Forty of these a year carry the wheels of a hand-pushed trolley, one wheel on each side of a 12.7 mm steel plate, inside a dusty track whose walls stand 35 mm either side of the plate's middle. Each wheel has its own ball bearing with a 12 mm bore, its hub reaches from 6.45 to 27 mm from that middle and its tread is centred at 25 mm; it carries 285 N, or 570 N when the trolley rocks onto two wheels, and must not creep outward. The axle is pressed into an 11.97 mm hole in the plate and stands out equally on both sides.

The wheels turn on their own bearings, so the axle stands still and needs strength and a good fit, not a hard surface. It is 303 stainless bar, bought ground to 12 h6 (11.989 to 12 mm), then only faced and grooved on the lathe. That leaves it at least 0.019 mm larger than the plate's 11.97 mm hole, for the press. Stainless needs no plating, which would spoil the fit.

The worst bending is at the plate's face: 570 N x 18.65 mm = 10.6 N m. Over a section modulus of 170 mm³ that is 63 MPa, well within the steel's strength.

A groove at each end, 11.5 mm across and 1.1 mm wide, starts 27 mm from the middle, right at the wheel's hub. A standard 12 mm circlip there keeps the wheel on. The length is 62 mm. That leaves 2.9 mm of metal outside each groove and 4 mm between the axle's end and the track's wall. The 0.6 mm chamfers lead the axle into plate and wheels.

CAD program (build123d, mm):

```python
"""Axle."""

from build123d import *

WHEEL_HUB = 27
AXLE_D = 12
AXLE_L = 62
AXLE_CHAMFER = 0.6
AXLE_GROOVE = 11.5
AXLE_SLOT = 1.1

with BuildPart() as axle:
    Cylinder(AXLE_D / 2, AXLE_L)
    chamfer(axle.edges().filter_by(GeomType.CIRCLE), AXLE_CHAMFER)
    for s in (-1, 1):
        with BuildSketch(Plane.XY.offset(s * (WHEEL_HUB + AXLE_SLOT / 2))):
            Circle(AXLE_D)
            Circle(AXLE_GROOVE / 2, mode=Mode.SUBTRACT)
        extrude(amount=AXLE_SLOT / 2, both=True, mode=Mode.SUBTRACT)

result = axle.part
```
